A file drawer's front must be screwed to its side walls and still be adjustable afterwards. Design the fitting for the inside corner. Measure heights in mm from the middle of the side wall.

- The side wall is 12 thick and 250 high. Two countersunk 4 x 25 screws come through it from outside, at heights +80 and -80, 12 behind the front. Between them, at height 0, is a blind hole 8 across and 6 deep for location.
- The front has pilots at heights +60 and -60, 13 inward from the side wall's face, for 4.8 x 16 screws with 12 mm heads.
- The front must shift at least 1 each way, up, down and sideways, before its screws are tightened.
- A 50 N pull on the front may all come on one side.
- It must fit both the left and the right corner.
- Six per desk: 72,000 a year.

The fitting has to be fixed on one leg and adjustable on the other. I mould it in ABS as an angle 180 mm long, with 22 mm legs and 2 mm walls.

On the side wall, a hollow peg 7.6 mm across drops into the 8 mm hole and places the bracket. The two screws go into bosses 14 mm high, which take the 13 mm of thread that comes through the wall. Peg and screws are apart, so the screws clamp the wall's full 12 mm.

On the front leg, two 8 mm holes surround the 4.8 mm screws. That gives 1.6 mm of shift in every direction, and the 12 mm heads still cover the holes.

Gussets stand on both sides of each of these holes, 18 mm apart inside, and at both ends. They stiffen the leg where the pull enters and leave room for the heads. The shape is symmetrical about its middle, so it fits either corner. One slide forms the holes in the front leg.

The model, in FreeCAD:

```python
"""Long front bracket.

It lies on its side: heights run along x, from the middle of the side wall.
The side wall's face is z = 0 and the front's is y = 0.
"""

import FreeCAD as App
import Part
from FreeCAD import Vector
from math import radians, tan

PEG_SCREW = (4, 25)
LEG, BRACKET_W, WALL, SCREW_AT, DRAFT = 22, 20, 2, 13, 0.5  # plastic brackets
PEG_IN = 12
PEG_D = 8
PEG_L = 6
BOSS_H = 14
FILE_ROWS = (-80, 80)
FILE_EARS = (-60, 60)
EAR_HOLE = 8
SLOPE = tan(radians(DRAFT))


def both(x):
    return -x, x


def rectangle(centre, width, depth):
    x, y = width / 2, depth / 2
    corners = [(-x, -y), (x, -y), (x, y), (-x, y), (-x, -y)]
    return Part.makePolygon([centre + Vector(dx, dy, 0) for dx, dy in corners])


def hollow(left, right):
    """The room between two gussets."""
    width, height = right - left - WALL, LEG + WALL
    spread = 2 * height * SLOPE
    back = WALL + (SCREW_AT - 2 * WALL) * SLOPE
    floor = Vector((left + right) / 2, back + LEG, WALL)
    room = Part.makeLoft(
        [
            rectangle(floor, width, 2 * LEG),
            rectangle(floor + Vector(0, 0, height), width + spread, 2 * LEG + spread),
        ],
        True,
    )
    return room.makeFillet(WALL / 2, room.Edges)


def angle_bracket(length, gussets=()):
    reach = LEG + WALL + 1
    profile = Part.makePolygon(
        [
            Vector(-length, 0, 0),
            Vector(-length, reach, 0),
            Vector(-length, 0, reach),
            Vector(-length, 0, 0),
        ]
    )
    side = Part.Face(profile).extrude(Vector(2 * length, 0, 0))

    # the wedge narrows along y, so it is turned to narrow upwards
    x, inset = length / 2, LEG * SLOPE
    block = Part.makeWedge(
        -x, 0, -LEG, -LEG + inset, -x + inset,
        x, LEG, LEG, LEG - inset, x - inset,
    )
    block.rotate(Vector(0, 0, 0), Vector(1, 0, 0), 90)

    angle = block.common(side)
    walls = sorted([*both((length - WALL) / 2), *gussets])
    for left, right in zip(walls, walls[1:]):
        angle = angle.cut(hollow(left, right))
    return angle


rows = FILE_ROWS
ears = FILE_EARS

core = 0.75 * PEG_SCREW[0] / 2
bracket = angle_bracket(2 * rows[1] + BRACKET_W, [x + dx for x in ears for dx in both(BRACKET_W / 2)])

# screw bosses
for x in rows:
    at = Vector(x, PEG_IN, 0)
    bracket = bracket.fuse(Part.makeCone(PEG_D / 2 + 0.15, PEG_D / 2, BOSS_H, at))
    bracket = bracket.cut(Part.makeCone(core, core + 0.1, BOSS_H, at))

# hollow peg
at, down = Vector(0, PEG_IN, 0), Vector(0, 0, -1)
bracket = bracket.fuse(Part.makeCone(PEG_D / 2 - 0.2, PEG_D / 2 - 0.3, PEG_L - 0.4, at, down))
bracket = bracket.cut(Part.makeCone(PEG_D / 2 - WALL, PEG_D / 2 - WALL + 0.1, PEG_L, at, down))

for x in ears:
    bracket = bracket.cut(
        Part.makeCylinder(EAR_HOLE / 2, 2 * WALL, Vector(x, 0, SCREW_AT), Vector(0, 1, 0))
    )

result = bracket.removeSplitter()
Part.show(result)
```
